The press is opened by turning its cap a quarter turn and lifting it off, about 6 kg with what hangs from it. Design the grip on top. Somebody will also pick up the whole 24 kg press by it.

Datum: centre of the cap's flat top, z up. The cap is 170 mm long in x and 84 mm wide. It has M6 threads at x ±20, 11.5 mm deep.

The grip also carries the lock's trigger, 6 mm thick, on a 5 mm pin at x 65, z 5.5. Its back is flat, at x 58, and reaches up to z 26.5. Its head must swing 7° toward the middle. A spring, 6 mm outside and 16.5 mm long as fitted, pushes it outward at x 58, z 20. A 3 mm rope loops round another 5 mm pin at x -47, z 24.5. Stay under 40 mm high. Gloves, rain; 400 a year.

Aluminium keeps the lifted weight down, and at 400 a year a 6061-T6 block milled to shape needs no mould. It is painted black.

The bar is 143 mm long, 30 wide and 32 high, with its upper ends slanted and rounded. Finger hollows on both sides are 100 mm long, 17 high and 8 deep. They leave a 14 mm web below a 30 mm wide top, which gloved fingers can hook under from either side.

A 6.4 mm slot at one end takes the 6 mm trigger. Its inner end is placed so that the trigger's back meets it after 7° and stops there. The spring sits in a blind hole in that slot's end wall. A second slot, at the other end, holds the rope's loop. Two M6 screws go down through counterbores, so no heads stand in the palm.

The model, in OpenSCAD:

```openscad
// Cap handle.

$fn = 96;

M6_SINK = 6.5;
GRIP_L = 143;
GRIP_W = 30;
GRIP_H = 32;
GRIP_SLANT = 21;
GRIP_CORNER = 12;
GRIP_EDGE = 2;
HOLLOW_L = 100;
HOLLOW_H = 17;
HOLLOW_DEPTH = 8;
HOLLOW_R = 7;
HOLLOW_FILLET = 3;
GRIP_PIN_D = 5;
TETHER_PIN = [-47, 24.5];
TRIGGER_PIN = [65, 5.5];
GRIP_SCREWS = [[-20, 0], [20, 0]];
FORK_W = 6.4;
TETHER_FORK_X = -39;
TRIGGER_SWING = 7;
TRIGGER_BACK = -7;
TRIGGER_TOP = 21;
TRIGGER_FORK_X = TRIGGER_PIN[0] + TRIGGER_BACK * cos(TRIGGER_SWING) - TRIGGER_TOP * sin(TRIGGER_SWING);
TRIGGER_SPRING_AT = [TRIGGER_PIN[0] + TRIGGER_BACK, 0, 20];
TRIGGER_SPRING_HOLE = 6.3;
TRIGGER_SPRING_FITTED_LENGTH = 16.5;
M6_CLEAR = 6.6;
M6_COUNTERBORE = 11;
eps = 0.01;

// The length of a drill's point.
function point(d, angle = 140) = d / 2 / tan(angle / 2);

module blind(d, depth, angle = 140) {
    rotate_extrude()
        polygon([[0, 0], [d / 2, 0], [d / 2, -depth], [0, -depth - point(d, angle)]]);
}

// A convex outline as a plate about z = 0, with the edges of both faces rounded.
module rounded_plate(thickness, r) {
    hull()
        for (a = [0 : 7.5 : 90])
            linear_extrude(height = thickness - 2 * r * (1 - sin(a)), center = true)
                offset(delta = -r * (1 - cos(a)))
                    children();
}

// Runs on below the base, which is cut flat afterwards.
module grip_outline() {
    end = GRIP_L / 2;
    knee = GRIP_H - GRIP_SLANT;
    skirt = 2 * GRIP_CORNER;
    offset(r = GRIP_CORNER)
        offset(delta = -GRIP_CORNER)
            polygon([
                [-end, -skirt], [end, -skirt], [end, knee],
                [end - GRIP_SLANT, GRIP_H], [GRIP_SLANT - end, GRIP_H], [-end, knee]
            ]);
}

module hollow() {
    rotate([90, 0, 0])
        rounded_plate(GRIP_W, HOLLOW_FILLET)
            offset(r = HOLLOW_R)
                square([HOLLOW_L - 2 * HOLLOW_R, 2 * HOLLOW_H - 2 * HOLLOW_R], center = true);
}

module fork_slot() {
    translate([0, -FORK_W / 2, -eps])
        cube([GRIP_L, FORK_W, GRIP_H + 2 * eps]);
}

module grip() {
    difference() {
        rotate([90, 0, 0])
            rounded_plate(GRIP_W, GRIP_EDGE)
                grip_outline();

        // flat base
        translate([-GRIP_L, -GRIP_W, -GRIP_H])
            cube([2 * GRIP_L, 2 * GRIP_W, GRIP_H]);

        // for the fingers
        for (side = [-1, 1])
            translate([0, side * (GRIP_W - HOLLOW_DEPTH), 0])
                hollow();

        // forks for the trigger and the tether
        translate([TRIGGER_FORK_X, 0, 0])
            fork_slot();
        translate([TETHER_FORK_X - GRIP_L, 0, 0])
            fork_slot();

        // pins
        for (pin = [TETHER_PIN, TRIGGER_PIN])
            translate([pin[0], 0, pin[1]])
                rotate([90, 0, 0])
                    cylinder(d = GRIP_PIN_D, h = 2 * GRIP_W, center = true);

        // counterbored screws
        for (at = GRIP_SCREWS)
            translate([at[0], at[1], 0]) {
                translate([0, 0, -eps])
                    cylinder(d = M6_CLEAR, h = GRIP_H + 2 * eps);
                translate([0, 0, GRIP_H - M6_SINK])
                    cylinder(d = M6_COUNTERBORE, h = M6_SINK + eps);
            }

        // trigger spring
        translate(TRIGGER_SPRING_AT)
            rotate([0, 90, 0])
                blind(TRIGGER_SPRING_HOLE, TRIGGER_SPRING_FITTED_LENGTH, 118);
    }
}

grip();
```
